A full coolant tank rolls on four swivel castors, two along each side. Its floor is only 3 mm sheet, so the castors' load has to reach the upright side wall. Design the piece between floor and castors for one side; both sides take the same piece.

The tank's underside is 137 mm above the ground, and the castors' top plates are at 125. The swivel axes lie 100 mm inside the wall's outer face and 400 mm apart. Each top plate is 82 mm across the tank and 102 along it, with four M8 screws at 60 × 80. The wheel touches the ground 38 mm off its swivel axis, in any direction.

I estimate 117 kg on each castor, still to be tested. The floor is wet with emulsion. With 200 tanks a year, we need 400.

The gap between castor and tank is 137 - 125 = 12 mm, so a 12 mm plate fills it. It is laser-cut from S235, tapped M8 right through, welded under the tank and painted.

The plate reaches to 3 from the wall's outer face, which brings the load to the wall's foot instead of into the middle of the floor sheet. The worst case is a wheel that trails inward. Counting only the 117 long pad over one castor, 1150 N × 135 / (117 × 12² / 6) = 55 MPa, which S235 takes easily.

Each pad is 142 wide and goes 4 past the castor's plate on the inner side. At 524 long, the bar ends 22 beyond the last screws. Between the pads nothing loads it, so a waist 290 long leaves a strip of 37 along the wall. That saves almost 3 kg a bar, and still keeps both castors on one piece. The waist's inner corners have a radius of 20.

The part in FreeCAD (millimetres):

```python
"""Castor bar. Leads the load of two castors into the tank's side wall.

The origin lies midway between the two swivel axes, on the castors' top plates, 125 above the ground.
x runs outward, with the wall's outer face at 100; y runs along the wall, and z up."""

import FreeCAD as App
import Part
from FreeCAD import Vector

SHEET = 3
WINDOW_R = 10
BASE_Z = 140  # upper face of the tank's floor, above the ground
TANK_Z = (BASE_Z - SHEET, 367)
CASTOR_H = 125
CASTOR_HOLES = [(x, y) for x in (-30, 30) for y in (-40, 40)]
CASTOR_INSET = 100
CASTOR_BASE = 400
CASTOR_BAR_L, CASTOR_BAR_X, CASTOR_BAR_WAIST, PLATE_R = 524, (-45, CASTOR_INSET - SHEET), (60, 290), 6
SIDES = (1, -1)  # the two castors, along the bar


def prism(x, y, height, radius):
    """A box on the XY plane with rounded upright edges."""
    box = Part.makeBox(x[1] - x[0], y[1] - y[0], height, Vector(x[0], y[0], 0))
    upright = [e for e in box.Edges if e.BoundBox.ZLength > height / 2]
    return box.makeFillet(radius, upright)


def row(count, pitch):
    """Evenly spaced places about zero."""
    return [pitch * (k - (count - 1) / 2) for k in range(count)]


thickness, (waist, waist_l) = TANK_Z[0] - CASTOR_H, CASTOR_BAR_WAIST
bar = prism(CASTOR_BAR_X, row(2, CASTOR_BAR_L), thickness, PLATE_R)
bar = bar.cut(prism((-CASTOR_INSET, waist), row(2, waist_l), thickness, 2 * WINDOW_R))
holes = [
    Part.makeCylinder(8 / 2, thickness, Vector(x, y + side * CASTOR_BASE / 2, 0))
    for side in SIDES
    for x, y in CASTOR_HOLES
]  # M8
bar = bar.cut(holes)

result = bar
Part.show(result)
```
